We need the bottom of the battery bay for an outdoor patrol robot, 100 a year. It carries a 9.8 kg battery over rough ground at three times gravity, and lets water out.

Datum: centre of the front cross tube's underside, x to the rear.

- Cross tubes, 20 mm wide, undersides level, at x 0 (268 long) and x 214 (370 long).
- Two battery runners, 36 wide and 300 long, lie across at x 47 and 167. Their M5 screws, at y ±90, are driven from below.
- Side panels: inner faces at y ±209.3 at x 0 and ±207.5 at x 214, leaning 8° outward as they rise. Each is held by M4 screws at x 39 and 182, 10 mm up, driven from outside.
- A rear guard hangs from M4 screws at x 242, y ±72, driven from below.

Nobody can hold a nut inside once the bay is closed.

Battery at three times gravity: 290 N, half on each runner, 37 mm from the nearer tube. That is 5.4 N m. Across 300 mm of 2 mm sheet, less two 14 mm holes, it makes 30 MPa, so 2 mm mild steel is ample and welds straight to the tubes' undersides.

The blank is laser-cut and folded. Each side turns up into a 19 mm flange that leans 8° and lies flat on the side panel's inner face. Behind the rear tube the sheet narrows to a tail that reaches the guard's two screws.

All six M4 points get 5.4 mm holes for self-clinching nuts, since no spanner gets in. Four 14 mm holes under the runners pass the battery screws with their driver and drain the bay. Cut edges are brushed before bending so that the powder coat holds on them.

CAD program (CadQuery, mm):

```python
"""Floor. Carries the battery; its two flanges take the sill screws.
The datum, the centre of the front cross tube's underside, lies at x -96, y 0, z 110 here."""

import math
import cadquery as cq

SIDES = (-1, 1)  # left, right
CLINCH_HOLE = 5.4
PANEL_TOP, PANEL_CREASE, PANEL_FOOT = (137, 220.5, 326), (174, 226, 241), (132, 207, 107)  # rear corners
PANEL_RISE = 0.04
PANEL_FRONT = ((-87, 326), (-140, 295), (-98, 98))
SILL_SCREW_X = (-57, 86)
SILL_SCREW_Z = 120
RAIL_H = 40
POST_X, POST_Z = (-447, -96, 118, 463), 150
LOW_Z = POST_Z - RAIL_H
FLOOR_T = 2
FLOOR_TAIL_X = 160
GUARD_Y = 110
GUARD_SCREW_Y = 72
GUARD_FOOT_X = 146
BATTERY_X = 11
BATTERY_SCREWS = (60, 90)


def normal_of(corners):
    """The normal of a three-cornered facet, towards +y."""
    a, b, c = (cq.Vector(*p) for p in corners)
    normal = (b - a).cross(c - a).normalized()
    return normal if normal.y > 0 else normal * -1


def on_facet(corners, x, z):
    """The point of a facet's plane that has the two given coordinates."""
    normal, start = normal_of(corners), corners[0]
    return (x, start[1] - (normal.x * (x - start[0]) + normal.z * (z - start[2])) / normal.y, z)


def between(a, b, level):
    """The point of the line from a to b at which level(point) is nought."""
    share = level(a) / (level(a) - level(b))
    return tuple(u + (v - u) * share for u, v in zip(a, b))


def crease_level(p):
    return p[2] - PANEL_CREASE[2] - PANEL_RISE * (p[0] - PANEL_CREASE[0])


PANEL_UPPER = [PANEL_TOP, (PANEL_TOP[0] - 100, *PANEL_TOP[1:]), PANEL_CREASE]
PANEL_KNEE = between(on_facet(PANEL_UPPER, *PANEL_FRONT[1]), on_facet(PANEL_UPPER, *PANEL_FRONT[2]), crease_level)
PANEL_LOWER = [PANEL_KNEE, PANEL_CREASE, PANEL_FOOT]
GUARD_FEET = [(GUARD_FOOT_X, s * GUARD_SCREW_Y) for s in SIDES]

# inner face of the right flange, up to its sharp corner with the floor
x0, x1 = POST_X[1] + 4, POST_X[2] + 6
out = normal_of(PANEL_LOWER)
side = [(cq.Vector(*p) - out * FLOOR_T).toTuple() for p in PANEL_LOWER]
lip = [
    cq.Vector(*on_facet(side, x, z))
    for x, z in ((x0, LOW_Z), (x1, LOW_Z), (x1, LOW_Z + 19), (x0, LOW_Z + 19))
]

# the bend, at an inside radius of one thickness, shortens both flats
way = (lip[1] - lip[0]).normalized()
rise = (lip[3] - lip[0]).normalized()
down = cq.Vector(0, 0, -1)
angle = down.getAngle(out)
back = FLOOR_T * math.tan(angle / 2)
floor_edge = [p - cq.Vector(0, back / way.x, 0) for p in lip[:2]]
flange_edge = [p + rise * (back / rise.cross(way).Length) for p in lip[:2]]

# floor
half = [(p.x, p.y) for p in floor_edge] + [(x1, GUARD_Y), (FLOOR_TAIL_X, GUARD_Y)]
battery_holes = [(BATTERY_X + s * BATTERY_SCREWS[0], t * BATTERY_SCREWS[1]) for s in SIDES for t in SIDES]
floor = (
    cq.Workplane("XY", origin=(0, 0, LOW_Z - FLOOR_T))
    .polyline(half + [(x, -y) for x, y in reversed(half)])
    .close()
    .pushPoints(battery_holes)  # they drain the bay and pass the battery's screws
    .circle(14 / 2)
    .pushPoints(GUARD_FEET)
    .circle(CLINCH_HOLE / 2)
    .extrude(FLOOR_T)
)

# right flange with its sill screw holes
flange_plane = cq.Plane(origin=lip[0], xDir=way, normal=out)


def on_flange(point):
    return flange_plane.toLocalCoords(cq.Vector(point)).toTuple()[:2]


flange = (
    cq.Workplane(flange_plane)
    .polyline([on_flange(p) for p in (*flange_edge, lip[2], lip[3])])
    .close()
    .pushPoints([on_flange(on_facet(PANEL_LOWER, x, SILL_SCREW_Z)) for x in SILL_SCREW_X])
    .circle(CLINCH_HOLE / 2)
    .extrude(FLOOR_T)
)

# bend, square-ended, as long as both flats reach
start = max(0, (flange_edge[0] - floor_edge[0]).dot(way))
end = min((p - floor_edge[0]).dot(way) for p in (floor_edge[1], flange_edge[1]))
bend = (
    cq.Workplane(cq.Plane(origin=floor_edge[0], xDir=way, normal=way.cross(down)))
    .moveTo(start, 0)
    .rect(end - start, FLOOR_T, centered=False)
    .revolve(math.degrees(angle), (0, -FLOOR_T), (1, -FLOOR_T))
)

flank = flange.union(bend)
result = floor.union(flank).union(flank.mirror("XZ"))
```
